- Job: third reduction in a small servo. It turns above the output gear's teeth, partly inside a neck of the output shaft.
- Datum: top of the output gear's teeth, z up, mm.
- Neck: 4.3 across, its axis 8.2 from this wheel's. A shoulder closes it at z = 2.4.
- Driving pinion: hardened, 9 teeth, module 0.3, shifted out by 0.5, 7.05 from the axis, teeth from z = -1.6 to 2.3. Reduction 4.22.
- Fixed on a hardened pinion that enters from below: 10 teeth, module 0.4, shifted out by 0.5, tips ground to 4.5, roots 3.4. The seat runs from z = 0.45 to 2.05.
- End float 0.15, greased.
- Stall torque 0.28 N m; about 235 rpm unloaded.
- Make 3,000 a year.

Nine teeth times 4.22 is 38. At module 0.3, shifted in by 0.5, the wheel is 11.7 mm across and passes the neck with 0.2 mm to spare. A coarser module wouldn't fit at this distance.

Between teeth and shoulder there is 2.4 mm of height. A plain disc 1.6 mm thick fills the pinion's seat and leaves 0.45 mm below and 0.35 mm above, more than the float. With the seat as long as the disc is thick, it needs no hub.

The teeth carry 0.28 N m / 5.7 mm = 49 N, about 300 MPa in bending (form factor 0.35). The pinion they run against is hardened, so I case-harden this wheel too, in 16MnCr5.

It is turned, broached and hobbed before hardening. The toothed hole drives the pinion by form and presses only on the tips, by 0.02 mm. Its countersink is underneath, where the pinion enters.

The part in CadQuery (millimetres):

```python
"""Third wheel. Its origin is the middle of its underside, 0.45 above the top of the output gear's teeth."""

import math
import cadquery as cq

SEAT_LEAD_IN = 0.3
MODULE, LAST_MODULE = 0.3, 0.4  # the three fast stages take the finest hob
BACKLASH = {MODULE: 0.01, LAST_MODULE: 0.015}  # off the teeth of the pinions and the output gear
WHEEL_BACKLASH = {1: 0.06, 2: 0.03, 3: 0.025}  # off the wheels' teeth, most at the motor; with the play on the pins, 0.6 degrees at the output
PRESSURE_ANGLE, SHIFT, TIP_TRIM, ROOT_ROUND = 20, 0.5, 0.1, 0.3  # pinions are shifted out, wheels as far in
WHEEL_Z = {1: 42, 2: 36, 3: 38}
PINION_Z = {1: 11, 2: 9, 3: 10}
PINION_M = {1: MODULE, 2: MODULE, 3: LAST_MODULE}
WHEEL_W = {1: 1, 2: 1.4, 3: 1.6}
SEAT_STEP, SEAT_PRESS, FLANK_PLAY, PILOT_OVER = {1: 0.4, 2: 0.4, 3: 0.6}, 0.02, 0.02, 0.3  # the tips of the teeth press, their flanks slip in


def polar(radius, angle):
    return radius * math.cos(angle), radius * math.sin(angle)


def tip_d(teeth, shift, module=MODULE):
    return module * (teeth + 2 + 2 * shift) - (TIP_TRIM if shift > 0 else 0)


def root_d(teeth, shift, module=MODULE):
    return module * (teeth - 2.5 + 2 * shift)


def pinion_d(n):
    return tip_d(PINION_Z[n], SHIFT, PINION_M[n])


def seat_d(n):
    return pinion_d(n) - SEAT_STEP[n]


def pilot_d(n):
    return root_d(PINION_Z[n], SHIFT, PINION_M[n]) + PILOT_OVER


def gear_outline(teeth, shift, module=MODULE, outside=None, inside=None, fuller=0.0):
    """Involute teeth, the first on +x."""
    pressure = math.radians(PRESSURE_ANGLE)
    tip, root = (outside or tip_d(teeth, shift, module)) / 2, (inside or root_d(teeth, shift, module)) / 2
    base = module * teeth / 2 * math.cos(pressure)
    thickness = module * (math.pi / 2 + 2 * shift * math.tan(pressure)) - BACKLASH[module] + fuller

    def half_angle(radius):
        roll = math.acos(min(1, base / radius))
        return thickness / (module * teeth) + math.tan(pressure) - pressure - math.tan(roll) + roll

    bottom = root if inside else root + ROOT_ROUND * module
    start = max(base, bottom)
    flank = [(r, half_angle(r)) for r in (start + (tip - start) * (k / 4) ** 1.5 for k in range(5))]
    foot, pitch = flank[0][1], 2 * math.pi / teeth
    outline = cq.Workplane("XY").moveTo(*polar(bottom, -foot))
    for middle in (k * pitch for k in range(teeth)):
        rising = [polar(r, middle - angle) for r, angle in flank]
        falling = [polar(r, middle + angle) for r, angle in reversed(flank)]
        if bottom < start:
            outline = outline.lineTo(*rising[0])
        outline = (
            outline.spline(rising[1:], includeCurrent=True)
            .threePointArc(polar(tip, middle), falling[0])
            .spline(falling[1:], includeCurrent=True)
        )
        if bottom < start:
            outline = outline.lineTo(*polar(bottom, middle + foot))
        outline = outline.threePointArc(polar(root, middle + pitch / 2), polar(bottom, middle + pitch - foot))
    return outline.close()


def toothed_hole(n):
    return gear_outline(PINION_Z[n], SHIFT, PINION_M[n], seat_d(n) - SEAT_PRESS, pilot_d(n), FLANK_PLAY)


n = 3

teeth, hole = gear_outline(WHEEL_Z[n], -SHIFT, fuller=BACKLASH[MODULE] - WHEEL_BACKLASH[n]), toothed_hole(n)
# The hole is countersunk on the side from which the pinion comes
countersink = cq.Solid.makeCone(pilot_d(n) / 2 + SEAT_LEAD_IN, pilot_d(n) / 2 - SEAT_LEAD_IN, 2 * SEAT_LEAD_IN)

result = teeth.extrude(WHEEL_W[n]).cut(cq.Workplane(obj=countersink)).cut(hole.extrude(WHEEL_W[n]))
```
